There's a gap under our robot bird where its cable goes in, and insects and wind-blown rain will find it. This part closes it.

The gap is a slot in the nylon shell, 20.6 mm wide fore and aft, between two 20 mm legs that stand 66 mm apart. The shell is 2.5 mm thick, and its underside is about 45 mm above the foot plate at the front of the slot and 48 mm at the back, measured along the legs. A metal block lies above at 72 mm. From the block's middle a cable gland hangs down to 50 mm. Its nose is 12 mm across, widening to about 16 mm at 54 mm. A 6 mm cable leaves it.

Water that gets into the body has to run out here. The shell halves come off sideways for service and the plug should stay behind. There is no load to speak of. 60 needed per year.

It has to fill an uneven gap with no fastener, so I use soft closed-cell foam, cut flat by laser from 10 mm sheet. A hard cover would need close fits to two legs and two loose shell halves.

The strip is 22 mm wide and is squeezed by 0.7 mm on each side of the slot. Its ends are hollowed to the 20 mm legs, with corners that reach part of the way round them. An 11 mm hole in the middle is pushed over the gland's 12 mm nose and grips it. So the plug hangs on the gland and stays there when the shell is taken off.

Four half-round notches, 6 mm in diameter, are cut into the long edges, 14 mm either side of the middle. With the foam squeezed they still leave openings about 2 mm deep for water to drain along the shell. Ants and other insects thinner than that can still get in there. To keep them out, each notch must be filled with open-cell filter foam with pores under 1 mm, glued in flush with the plug's edge. Water still runs out through it.

The model, in CadQuery:

```python
"""Thigh plug. x runs fore and aft, y from leg to leg.

z = 0 is the plug's underside, 46.5 mm above the foot plate along the legs.
"""

import cadquery as cq

LEG_Y = 33
LEG_D = 20
PLUG_W = 22
PLUG_T = 10
PLUG_HOLE = 11
DRAIN_Y = 14
DRAIN_D = 6


def thigh_plug_outline():
    return (
        cq.Sketch()
        .rect(PLUG_W, 2 * LEG_Y - LEG_D / 2)
        .push([(0, -LEG_Y), (0, LEG_Y)])
        .circle(LEG_D / 2, mode="s")
        .reset()
        .rarray(PLUG_W, 2 * DRAIN_Y, 2, 2)
        .circle(DRAIN_D / 2, mode="s")
        .reset()
        .circle(PLUG_HOLE / 2, mode="s")
    )


result = cq.Workplane("XY").placeSketch(thigh_plug_outline()).extrude(PLUG_T)
```
